Needed: 20,000 a year of the ring that turns with the shaft in a sealed ball bearing. Distances are from the plane of the balls.

The shaft is plain, 20 mm, h6 to h9. Eight balls of 7.938 run on a 33 pitch circle, in an outer raceway of 40.95, with 0.024 total play. Rubber lips with a free bore of 27.1 rub on the ring 6.3 to 6.9 out on both sides, at 1,500 rpm.

A locking collar sits behind, its face at 13. Its recess is 0.75 off the shaft's axis, 25.85 across just inside its chamfered mouth, widening to 26.7 at 4.4 deep. Turning the collar must wedge it on this ring and pull the two together.

For fitting, the ring is swung end over end and passes a 44.8 opening, so every corner must stay within 22.4 of the centre. Static load: 6,600 N radial, 1,650 N thrust.

Balls and lips both need a hard ground surface, so I use 100Cr6: forged, turned, hardened, then ground on bore, lands and raceway.

The raceway bottom is 25.05, which gives the 0.024 play, with a groove radius of 4.15. The lands are 27.6, stretching each lip by 0.5, with 0.3 chamfers to lead the lips on.

The back end is a cam, 4 long and 0.75 off centre, turned in offset jaws. It is 25.5 at its end and 24.7 at the shoulder, so the end slips through the collar's mouth and the undercut then draws the collar in. The cam's wall is 1.6 at its thinnest beside the shoulder.

The ring runs from 12.7 in front to 17 behind. Its farthest corner, on the cam, is 21.5 from the centre and clears the opening.

The bore has a 0.5 chamfer at both ends. Left sharp, its front edge would score the shaft as the ring slides on.

CAD program (FreeCAD, mm):

```python
"""Inner ring."""

import FreeCAD as App
import Part
from FreeCAD import Vector

BORE = 20  # for an ISO 286 shaft h6 to h9
BALL_D = 7.938
PITCH_D = 33
RACE_R = 4.15  # 52% of the ball
RADIAL_PLAY = 0.024  # class C3
INNER_LAND_D = 27.6
NOSE_Z = 12.7
BORE_CHAMFER = 0.5
EDGE = 0.3
INNER_RACE_CENTRE = (PITCH_D - BALL_D) / 2 - RADIAL_PLAY / 4 + RACE_R
SHOULDER_Z = -13
CAM_D, CAM_L, CAM_OFFSET, CAM_UNDERCUT = 25.5, 4, 0.75, 0.4
TAIL_Z = SHOULDER_Z - CAM_L

ring = Part.makeCylinder(INNER_LAND_D / 2, NOSE_Z - SHOULDER_Z, Vector(0, 0, SHOULDER_Z))
rims = [e for e in ring.Edges if isinstance(e.Curve, Part.Circle)]
ring = ring.makeChamfer(EDGE, rims)  # lead-ins for the seal lips
ring = ring.cut(Part.makeTorus(INNER_RACE_CENTRE, RACE_R))

# the undercut locking cam
cam = Part.makeCone(CAM_D / 2, CAM_D / 2 - CAM_UNDERCUT, CAM_L, Vector(CAM_OFFSET, 0, TAIL_Z))
ring = ring.fuse(cam).removeSplitter()
tail_edge = min(ring.Edges, key=lambda e: e.CenterOfMass.z)
ring = ring.makeChamfer(EDGE, [tail_edge])

ring = ring.cut(Part.makeCylinder(BORE / 2, NOSE_Z - TAIL_Z + 2, Vector(0, 0, TAIL_Z - 1)))
bore_edges = [
    e for e in ring.Edges
    if isinstance(e.Curve, Part.Circle)
    and abs(e.Curve.Radius - BORE / 2) < 1e-4
]
ring = ring.makeChamfer(BORE_CHAMFER, bore_edges)  # at both ends, to spare the shaft

result = ring
Part.show(result)
```
